The power leads of all six motors end in a box behind the robot's foot. In it, 36 single cores of up to 10 mm² turn from a grommet to the back of a plug socket. Design the body of that box. The plate behind it and the lid in front are separate parts.

Datum: the centre of the plate's mounting pattern.
- Plate and lid both have 6.6 mm holes at ±100 across and ±80 up.
- The grommet stands 3 mm into the box, and the socket's back 10 mm. The cores need about 140 mm between them.
- A second box stands to one side, with its wall 116 mm from our centre. The floor is 105 mm below.
- A fitter must reach the cores without taking off the lid. That opening gets a bolted cover, and the side away from the second box is free.

IP65 with sealant on the joints. The body must be earthed through its screws. 1,000 a year.

A box open at both ends is a piece of tube, so I make it from an extrusion in 6063-T6, sawn to 160 mm. The section brings its own screw channels, and nothing has to be welded or folded.

- **Section.** 220 × 180 mm with a 3 mm wall. That leaves 6 mm to the next box and 15 mm to the floor.
- **Length.** 160 less 3 and 10 leaves 147 mm for the cores to turn in.
- **Ends.** Four 17 mm lobes have 5 mm holes, the tapping size for M6. They are tapped 14 mm deep at both ends, for plate and lid.
- **Access.** A window of 96 × 96 mm is milled in the free side. Its cover's screws would find only 3 mm of wall, so two lands in the section give them 9 mm of thread, at 122 × 110 mm.

The box is powder coated with its threads masked, so that the screws make contact.

The part in FreeCAD (millimetres):

```python
"""Motor box, drawn standing on the plate's face: x is across, away from the second box, y is upright in use, and z runs from the plate to the lid."""

import math
import FreeCAD as App
import Part
from FreeCAD import Vector

PITCH = {6: 1}
BOX_WIDTH = 220
BOX_HEIGHT = 180
BOX_WALL = 3
MOTOR_BOX_LENGTH = 160

X, Z = Vector(1, 0, 0), Vector(0, 0, 1)


def corners(width, height):
    return [(u * width / 2, v * height / 2) for u, v in ((-1, -1), (1, -1), (1, 1), (-1, 1))]


def rounded_box(size, centre, radius, axis):
    """A box about a centre, with its four edges along the axis rounded."""
    box = Part.makeBox(size.x, size.y, size.z, centre - size * 0.5)
    edges = [e for e in box.Edges if abs(e.tangentAt(e.FirstParameter).dot(axis)) > 0.99]
    return box.makeFillet(radius, edges)


BOX_SPOTS = corners(BOX_WIDTH - 20, BOX_HEIGHT - 20)
HATCH = Vector(BOX_WIDTH / 2, 0, MOTOR_BOX_LENGTH / 2)  # in the outer side of the motor box
HATCH_SPOTS = corners(122, 110)

length = MOTOR_BOX_LENGTH
middle = Vector(0, 0, length / 2)

# an extruded tube with a screw channel at each spot
outer = rounded_box(Vector(BOX_WIDTH, BOX_HEIGHT, length), middle, 12, Z)
inner = rounded_box(Vector(BOX_WIDTH - 2 * BOX_WALL, BOX_HEIGHT - 2 * BOX_WALL, length), middle, 12 - BOX_WALL, Z)
tube = outer.cut(inner)

ribs = []
for x, y in BOX_SPOTS:
    lobe = Part.makeCylinder(17 / 2, length, Vector(x, y, 0))
    lobe.rotate(Vector(x, y, 0), Z, math.degrees(math.atan2(y, x)))  # seam inside the wall
    ribs.append(lobe)

# two lands for the hatch's screws
for y, _ in HATCH_SPOTS[:2]:
    ribs.append(rounded_box(Vector(15, 13, length), Vector(BOX_WIDTH / 2 - 8.5, y, length / 2), 1.5, Z))

part = tube.multiFuse(ribs).removeSplitter()
part = part.cut([Part.makeCylinder(5 / 2, length, Vector(x, y, 0)) for x, y in BOX_SPOTS])

# M6 threads in both ends of the channels
threads = [Part.makeCylinder(6 / 2, 14, Vector(x, y, z)) for x, y in BOX_SPOTS for z in (0, length - 14)]
part = part.cut(threads)

# hatch window, cut through the wall
depth = BOX_WALL + 1
window = rounded_box(Vector(2 * depth, 96, 96), HATCH, 12, X)
part = part.cut(window)

# M6 blind holes for the hatch's screws
drill = (6 - PITCH[6]) / 2
drilled = 9 + 3 * PITCH[6]
spots = [HATCH + Vector(0, u, v) for u, v in HATCH_SPOTS]
part = part.cut([Part.makeCylinder(6 / 2, 9, p, -X) for p in spots])
part = part.cut([Part.makeCylinder(drill, drilled, p, -X) for p in spots])
part = part.cut([Part.makeCone(drill, 0, drill / math.tan(math.radians(59)), p - X * drilled, -X) for p in spots])

result = part.removeSplitter()
Part.show(result)
```
